- Last gear and output shaft of a servo: 3.92 N m at stall, 270° of travel, 500°/s.
- Datum: lower face of the lower bearing, on the axis, z up.
- Bearings: 4 mm bore, z 0 to 4; 6 mm bore, z 15.2 to 18.7.
- Drive: pinion of 12 teeth, module 0.4, 25°, shift +0.35, 10.8 mm away, z 7.8 to 12.5. Ratio 3.5.
- On the pinion's axis also turn wheels of 15.7 mm (z 4.4 to 5.4) and 14.4 mm (z 12.5 to 14.9).
- The gear room is 17.7 mm across.
- Above the upper bearing an O-ring, 6 × 0.8 mm, runs on the shaft.
- Horns: 25-tooth spline, 5.9 mm across, z 19.9 to 23.9, with an M3 screw; 196 N sideways.
- Below, a sensor's sprung fork, 3.5 mm across with a 1.12 mm slit, starts at z −0.4.
- Greased, −10 to 60 °C; 50,000 a year.

Everything from spline to sensor drive must turn as one, so it is one piece. It is metal injection moulded in 420 stainless: a 17.5 mm bar, 26 mm long, would weigh 48 g for a gear of about 10 g. The rim is then turned, the thread tapped, the 42 teeth hobbed, the piece hardened and both journals ground.

The hardness serves the spline as well as the teeth. At its 5.35 mm root, round the M3 thread, the stall torque gives about 145 MPa in shear.

The neighbouring wheels set the waists. A 5.4 mm neck passes the lower wheel with about 0.25 mm to spare, and a 6.6 mm collar passes the upper one with 0.28 mm. The radius at the collar's foot is only 0.3 mm, which leaves that wheel's lower edge 0.2 mm with the shaft up by its end play and the wheel down by 0.1 mm. A radius of 0.55 mm, as in the wheel's hollow, would leave only 0.05 mm there, and the bearing seats may lie 0.055 mm out, so the two could touch. Neck and collar end as shoulders for the two bearings, with 0.2 mm of end play.

The journals are 0.01 mm under the bores, so the shaft slides in. The 1.2 mm tongue is thicker than the fork's slit, which takes out the play, and its wedge end finds the slit. The wheel is hollowed 1.5 mm from below.

The model, in build123d:

```python
"""Output gear. Wheel, shaft, spline and tongue in one piece. Origin: the middle of the wheel's lower face, 7.75 above the brief's datum. OUTPUT_Z and the bearings' z count from the servo's underside, 21.1 below that datum."""

import math
from collections import namedtuple
from build123d import *

ROOT_FILLET = 0.25
Gear = namedtuple("Gear", "module teeth shift backlash topped angle", defaults=[0.01, 0, 20])  # backlash: off each tooth; topped: off the outside diameter
OUTPUT_WHEEL = Gear(0.4, 42, -0.35, 0.025, 0.04, angle=25)
EDGE, LEAD_IN = 0.15, 0.3  # broken edges and lead-ins of small turned pieces
OUTPUT_Z, OUTPUT_FACE, OUTPUT_TOP = 28.85, 4.4, 16.15
COLLAR_D, COLLAR_TOP, COLLAR_ROOT = 6.6, 7.25, 0.3  # the small root keeps clear of the 14.4 mm wheel
NECK_D, HOLLOW_D, HOLLOW_H, HOLLOW_ROOT = 5.4, 12, 1.5, 0.55  # the neck passes the 15.7 mm wheel, down to the lower bearing
TONGUE_D, TONGUE_T, TONGUE_L = 3.6, 1.2, 2  # turns the potentiometer
SPLINE_TEETH, SPLINE_D, SPLINE_ROOT, SPLINE_L = 25, 5.9, 5.35, 4  # 25T servo spline, for standard horns
SPLINE_DRAFT, SPLINE_CHAMFER = 0.02, 0.3
HORN_THREAD, HORN_THREAD_L, HORN_DRILL, HORN_DRILL_L, HORN_SINK = 3, 6, 2.5, 7.5, 3.4  # M3 horn screw
Bearing = namedtuple("Bearing", "bore d width z relief")  # relief: the diameter to which its seat's floor clears the inner ring
UPPER_BEARING, LOWER_BEARING = Bearing(6, 13, 3.5, 36.3, 10.4), Bearing(4, 11, 4, 21.1, 8.4)  # they leave the output 0.2 of end play
JOURNAL_PLAY = 0.01
SHOULDER_AT = LOWER_BEARING.z + LOWER_BEARING.width - OUTPUT_Z
TONGUE_AT = LOWER_BEARING.z - 0.1 - OUTPUT_Z


def level(z, base=0):
    """The horizontal plane at height z, in a piece whose origin lies at height base."""
    return Plane.XY.offset(z - base)


def tip_d(gear):
    return gear.module * (gear.teeth + 2 + 2 * gear.shift) - gear.topped


def root_d(gear):
    return gear.module * (gear.teeth - 2.5 + 2 * gear.shift)


def half_tooth(gear, r, thinner):
    """Half the angle that an involute tooth spans at radius r, in degrees."""
    alpha, pitch_r = math.radians(gear.angle), gear.module * gear.teeth / 2
    beta = math.acos(min(1, pitch_r * math.cos(alpha) / r))
    thickness = gear.module * (math.pi / 2 + 2 * gear.shift * math.tan(alpha)) - gear.backlash - thinner
    return math.degrees(thickness / (2 * pitch_r) + math.tan(alpha) - alpha - math.tan(beta) + beta)


def polar(r, angle):
    return r * math.cos(math.radians(angle)), r * math.sin(math.radians(angle))


def teeth(gear, outside=None, thinner=0):
    """Outline of an involute gear with rounded roots, and a tooth on +x."""
    root, high, pitch = (root_d(gear) - min(thinner, 0)) / 2, (outside or tip_d(gear)) / 2, 360 / gear.teeth
    low = root + ROOT_FILLET * gear.module
    flank = [(r, half_tooth(gear, r, thinner)) for r in (low + (high - low) * k / 4 for k in range(5))]
    foot, top = flank[0][1], flank[-1][1]
    with BuildSketch(mode=Mode.PRIVATE) as outline:
        with BuildLine():
            for middle in (k * pitch for k in range(gear.teeth)):
                Spline([polar(r, middle - half) for r, half in flank])
                ThreePointArc(polar(high, middle - top), polar(high, middle), polar(high, middle + top))
                Spline([polar(r, middle + half) for r, half in flank[::-1]])
                ThreePointArc(polar(low, middle + foot), polar(root, middle + pitch / 2), polar(low, middle + pitch - foot))
        make_face()
    return outline.sketch


def journal_d(bearing):
    return bearing.bore - JOURNAL_PLAY


top, spline_foot = OUTPUT_TOP, OUTPUT_TOP - SPLINE_L
upper, lower, neck, hollow = journal_d(UPPER_BEARING) / 2, journal_d(LOWER_BEARING) / 2, NECK_D / 2, HOLLOW_D / 2
with BuildPart() as gear:
    for z, less in ((spline_foot, 0), (top, SPLINE_DRAFT)):
        with BuildSketch(level(z)):
            pitch = 360 / SPLINE_TEETH
            tooth = ((SPLINE_ROOT, -0.38), (SPLINE_D, -0.12), (SPLINE_D, 0.12), (SPLINE_ROOT, 0.38))
            Polygon(*[polar(d / 2 - less, (k + part) * pitch) for k in range(SPLINE_TEETH) for d, part in tooth], align=None)
    loft(ruled=True)
    with BuildSketch(Plane.XZ):
        Polygon((0, spline_foot), (upper, spline_foot), (upper, top - SPLINE_CHAMFER), (upper - SPLINE_CHAMFER, top), (0, top), align=None)
    revolve(axis=Axis.Z, mode=Mode.INTERSECT)

    # the wheel, hollowed from below, and the shaft through it
    extrude(teeth(OUTPUT_WHEEL), amount=OUTPUT_FACE)
    with BuildSketch(Plane.XZ) as section:
        Polygon((neck + 0.04, 0), (hollow, 0), (hollow - 0.1, HOLLOW_H), (neck + 0.06, HOLLOW_H), align=None)
        fillet(section.vertices().group_by(Axis.Y)[-1], HOLLOW_ROOT)
    revolve(axis=Axis.Z, mode=Mode.SUBTRACT)
    with BuildSketch(Plane.XZ) as section:
        Polygon((0, OUTPUT_FACE), (hollow, OUTPUT_FACE - 1), (hollow, OUTPUT_FACE), (COLLAR_D / 2, OUTPUT_FACE), (COLLAR_D / 2 - 0.02, COLLAR_TOP), (upper, COLLAR_TOP),
                (upper, spline_foot - 0.3), (upper - 0.03, spline_foot), (0, spline_foot), align=None)
        fillet(section.vertices().sort_by_distance((COLLAR_D / 2, OUTPUT_FACE, 0))[0], COLLAR_ROOT)
        Polygon((0, 0), (0, TONGUE_AT), (lower - EDGE, TONGUE_AT), (lower, TONGUE_AT + LEAD_IN), (lower, SHOULDER_AT), (neck, SHOULDER_AT), (neck + 0.04, 0), align=None)
    revolve(axis=Axis.Z)

    # the tongue, with a wedge that finds the potentiometer's fork
    with BuildSketch(level(TONGUE_AT)):
        Circle(TONGUE_D / 2)
        Rectangle(TONGUE_D, TONGUE_T, mode=Mode.INTERSECT)
    extrude(amount=-TONGUE_L)
    chamfer(gear.edges().group_by(Axis.Z)[0].filter_by(GeomType.LINE), LEAD_IN)

    # from above: the thread for the horn screw
    point = HORN_DRILL / 2 / math.tan(math.radians(70))
    with BuildSketch(Plane.XZ):
        Polygon((0, top), (0, top - HORN_DRILL_L - point), (HORN_DRILL / 2, top - HORN_DRILL_L), (HORN_DRILL / 2, top - HORN_THREAD_L),
                (HORN_THREAD / 2, top - HORN_THREAD_L), (HORN_THREAD / 2, top - (HORN_SINK - HORN_THREAD) / 2), (HORN_SINK / 2, top), align=None)
    revolve(axis=Axis.Z, mode=Mode.SUBTRACT)

result = gear.part
```
